- Fixed body of a rotary vacuum platform. Datum: chamber-side face, z up, bore axis; angles from +x.
- Below: CF100 flange with 16 plain M8 holes on 130.3 mm, knife edge 115.3; bolts reach 10 mm in. Bore 101.6.
- At z 20: three sliding face seals, bores 112, 131 and 150, 4 mm wide. Their locating rings have 2 mm pins at radii 54, 63.5, 73 and 82.5, at −2° and 178°.
- Ring spaces at radii 63 and 72.5 are pumped through tubes 14 × 12 mm, at −92° and −114.5°.
- Bearing housing: bore 176, underside at z 17.2, eight M4 screws on 192, from −103.25°.
- Drive bracket: saddle radius 101.5, two M8 screws at −72° and −37°, z 8.5; one 6 mm dowel along y, at x 66.
- 3.9 kN downward, on a ring 171 × 175.9 at z 20; ultra-high vacuum inside; baked at 150 °C.
- 60 a year.

The base must seal, carry the seals flat and take two weld joints, so it is 304L, turned from a forged ring and then milled.

The rim is 17 mm thick. The 12 mm pump passages run through its middle at z 8.5, which leaves 2.5 mm above and below, 1.5 mm at the tubes' sockets, and about 1.2 mm where the inner passage ends beside the gasket recess. Turning the bolt pattern so that each passage lies midway between two bolts leaves 2.7 mm to the threads. A 10 × 4 mm slot rises from each passage to its ring space.

The M8 threads are 13.5 mm deep and blind. Their drill points end 2.8 mm under the seal land, so no bolt hole opens into vacuum.

The raised land doubles as a spigot of 175.96 mm that centres the bearing housing. Welding would distort the land, so it is lapped with the tubes already in. Two grooves across the gasket face let helium in for leak checks.

The part in FreeCAD (millimetres):

```python
"""Base. The fixed flange: a tapped CF100 face below, the seal land above, a pump passage to each ring space."""

import math
import FreeCAD as App
import Part
from FreeCAD import Vector

# screws: thread diameter, length, depth of the thread in a blind hole
CF100_CIRCLE, CF100_BOLTS = 130.3, 16
CF100_RECESS, CF100_KNIFE = 120.6, 115.3
CF100_BOLT = (8, 30, 13.5)  # the user's, through a standard flange of 20; a longer one bottoms
KNIFE_TIP, KNIFE_FLOOR, KNIFE_FLANK = 0.65, 1.2, 20
KNIFE_ROOT_R = 0.5  # between flank and wall, left by a ball mill
LEAK_GROOVE_W, LEAK_GROOVE_DEEP = 1.5, 1.3
RETAINER_SCREW = (4, 14, 8)
BRACKET_SCREW = (8, 16, 13.5)
PITCH = {2: 0.4, 2.5: 0.45, 3: 0.5, 4: 0.7, 5: 0.8, 6: 1, 8: 1.25, 10: 1.5}
TAP_DRILL = {2: 1.6, 2.5: 2.05, 3: 2.5, 4: 3.3, 5: 4.2, 6: 5, 8: 6.8, 10: 8.5}
DRILL_POINT = 140
EDGE = 0.5  # chamfer of edges and lead-ins
SLIP = 0.04  # play of pilots and journals, taken off the shaft
BORE = 101.6
BASE_D = 203
BASE_STEP_H, LAND_H = 17, 20  # seat of the outer retainer, and the lapped seal land
PORT_H = 8.5
BOLT_STEP = 360 / CF100_BOLTS
INNER_PORT_ANGLE = -92
PORT_ANGLES = (INNER_PORT_ANGLE, INNER_PORT_ANGLE - BOLT_STEP)  # high vacuum, roughing
BASE_BOLT_ANGLE = INNER_PORT_ANGLE - BOLT_STEP / 2  # the pump passages run between the bolts
TUBE_D, TUBE_BORE = 14, 12
BASE_SOCKET = 3
PUMP_SLOT_L, PUMP_SLOT_W = 10, 4  # from each passage up to its ring space
PASSAGE_PAST = PUMP_SLOT_W / 2 + EDGE  # each passage is drilled this far past its slot's middle
SEAL_BORES = (112, 131, 150)
SEAL_ROOM = 5.5
RING_T, RING_W = 2, 4  # lower than the seals
RING_RADII = [bore / 2 + SEAL_ROOM + RING_W / 2 for bore in SEAL_BORES]
CHANNEL_W = 5
CHANNEL_RADII = [(bore - CHANNEL_W) / 2 for bore in SEAL_BORES[1:]]
LINER_PIN_R = 54
RING_PIN_D, RING_PIN_L, RING_PIN_ANGLE = 2, 5, INNER_PORT_ANGLE + 90
RING_PIN_RADII = [LINER_PIN_R, *RING_RADII]
RING_PIN_DEEP = RING_PIN_L - RING_T + EDGE
BEARING_D = 176
RETAINER_CIRCLE, RETAINER_SCREWS = 192, 8
BRACKET_SCREW_ANGLES = (-72, -37)
BRACKET_SCREW_H = 8.5
DOWEL_D, DOWEL_L, DOWEL_X, DOWEL_Y = 6, 20, 66, -67  # toward the motor, whose weight it bears
DOWEL_PRESS = 0.02  # the hole that holds a pin is reamed this much under size
ORIGIN, X, Z = Vector(0, 0, 0), Vector(1, 0, 0), Vector(0, 0, 1)


def polar(radius, angle):
    return radius * math.cos(math.radians(angle)), radius * math.sin(math.radians(angle))


def circle_of(diameter, count, start=0, z=0):
    return [Vector(*polar(diameter / 2, start + 360 * k / count), z) for k in range(count)]


def radial(radius, angle, z):
    """A place on a round wall: z points outward."""
    outward = Vector(*polar(1, angle), 0)
    return App.Placement(Vector(*polar(radius, angle), z), App.Rotation(Z, outward)).toMatrix()


def frontal(x, y, z):
    """A place on a front face: z points to -y, y up."""
    return App.Placement(Vector(x, y, z), App.Rotation(X, 90)).toMatrix()


def half_section(*points):
    """The section of a turned piece through points (radius, z)."""
    corners = [Vector(radius, 0, z) for radius, z in points]
    return Part.Face(Part.makePolygon(corners + corners[:1]))


def knife_edge(recess, knife):
    """The section of a CF gasket recess in the face at z = 0, which looks down."""
    slope = math.tan(math.radians(KNIFE_FLANK))
    root_x = recess / 2 - KNIFE_ROOT_R
    root_z = KNIFE_TIP + slope * (root_x - knife / 2) - KNIFE_ROOT_R / math.cos(math.radians(KNIFE_FLANK))
    root = []
    for angle in (0, (90 + KNIFE_FLANK) / 2, 90 + KNIFE_FLANK):
        dx, dz = polar(KNIFE_ROOT_R, angle)
        root.append(Vector(root_x + dx, 0, root_z + dz))
    outline = Part.makePolygon([
        root[2],
        Vector(knife / 2, 0, KNIFE_TIP),
        Vector(knife / 2 - slope * (KNIFE_FLOOR - KNIFE_TIP), 0, KNIFE_FLOOR),
        Vector(0, 0, KNIFE_FLOOR),
        Vector(0, 0, 0),
        Vector(recess / 2, 0, 0),
        root[0],
    ])
    return Part.Face(Part.Wire([outline, Part.Arc(*root).toShape()]))


def drilled(d, depth):
    """A blind hole with its drill point, down from z = 0."""
    point = d / 2 / math.tan(math.radians(DRILL_POINT / 2))
    return half_section((0, 0), (d / 2, 0), (d / 2, -depth), (0, -depth - point)).revolve(ORIGIN, Z, 360)


def tapped(screw):
    """A blind tapped hole, drilled two pitches deeper than its thread."""
    d, _, depth = screw
    thread = Part.makeCylinder(d / 2, depth, Vector(0, 0, -depth))
    return thread.fuse(drilled(TAP_DRILL[d], depth + 2 * PITCH[d])).removeSplitter()


def pump_slot(radius, angle):
    """A slot across the radius, up from the middle of a passage."""
    half_w, half_l = PUMP_SLOT_W / 2, (PUMP_SLOT_L - PUMP_SLOT_W) / 2
    a = Vector(radius + half_w, -half_l, PORT_H)
    b = Vector(radius + half_w, half_l, PORT_H)
    c = Vector(radius - half_w, half_l, PORT_H)
    d = Vector(radius - half_w, -half_l, PORT_H)
    outline = Part.Wire([
        Part.LineSegment(a, b).toShape(),
        Part.Arc(b, Vector(radius, half_l + half_w, PORT_H), c).toShape(),
        Part.LineSegment(c, d).toShape(),
        Part.Arc(d, Vector(radius, -half_l - half_w, PORT_H), a).toShape(),
    ])
    return Part.Face(outline).extrude(Vector(0, 0, LAND_H)).rotated(ORIGIN, Z, angle)


rim, spigot = BASE_D / 2, (BEARING_D - SLIP) / 2
base = half_section((BORE / 2, 0), (rim - EDGE, 0), (rim, EDGE), (rim, BASE_STEP_H - EDGE), (rim - EDGE, BASE_STEP_H),
                    (spigot, BASE_STEP_H), (spigot, LAND_H - EDGE), (spigot - EDGE, LAND_H),
                    (BORE / 2, LAND_H)).revolve(ORIGIN, Z, 360)
base = base.cut(knife_edge(CF100_RECESS, CF100_KNIFE).revolve(ORIGIN, Z, 360))

bolt_hole = tapped(CF100_BOLT).rotated(ORIGIN, X, 180)
base = base.cut([bolt_hole.translated(spot) for spot in circle_of(CF100_CIRCLE, CF100_BOLTS, BASE_BOLT_ANGLE)])

# leak-check grooves
groove = Part.makeBox(rim, LEAK_GROOVE_W, LEAK_GROOVE_DEEP, Vector(CF100_RECESS / 2 - EDGE, -LEAK_GROOVE_W / 2, 0))
base = base.cut([groove.rotated(ORIGIN, Z, RING_PIN_ANGLE + turn) for turn in (0, 180)])

# pump passages
for angle, space in zip(PORT_ANGLES, CHANNEL_RADII):
    place = radial(rim, angle, PORT_H)
    socket = Part.makeCylinder(TUBE_D / 2, BASE_SOCKET, Vector(0, 0, -BASE_SOCKET))
    base = base.cut(socket.transformed(place))
    base = base.cut(drilled(TUBE_BORE, rim - space + PASSAGE_PAST).transformed(place))
    base = base.cut(pump_slot(space, angle))

# pins of the centring rings
pin_hole = drilled(RING_PIN_D, RING_PIN_DEEP)
base = base.cut([pin_hole.translated(spot) for radius in RING_PIN_RADII
                 for spot in circle_of(2 * radius, 2, RING_PIN_ANGLE, LAND_H)])

# screws of the outer retainer
retainer_hole = tapped(RETAINER_SCREW)
base = base.cut([retainer_hole.translated(spot)
                 for spot in circle_of(RETAINER_CIRCLE, RETAINER_SCREWS, BASE_BOLT_ANGLE, BASE_STEP_H)])

# drive bracket
bracket_hole = tapped(BRACKET_SCREW)
base = base.cut([bracket_hole.transformed(radial(rim, angle, BRACKET_SCREW_H)) for angle in BRACKET_SCREW_ANGLES])
dowel_hole = drilled(DOWEL_D - DOWEL_PRESS, DOWEL_L + EDGE)
base = base.cut(dowel_hole.transformed(frontal(DOWEL_X, DOWEL_Y - DOWEL_L, BRACKET_SCREW_H)))

result = base.removeSplitter()
Part.show(result)
```
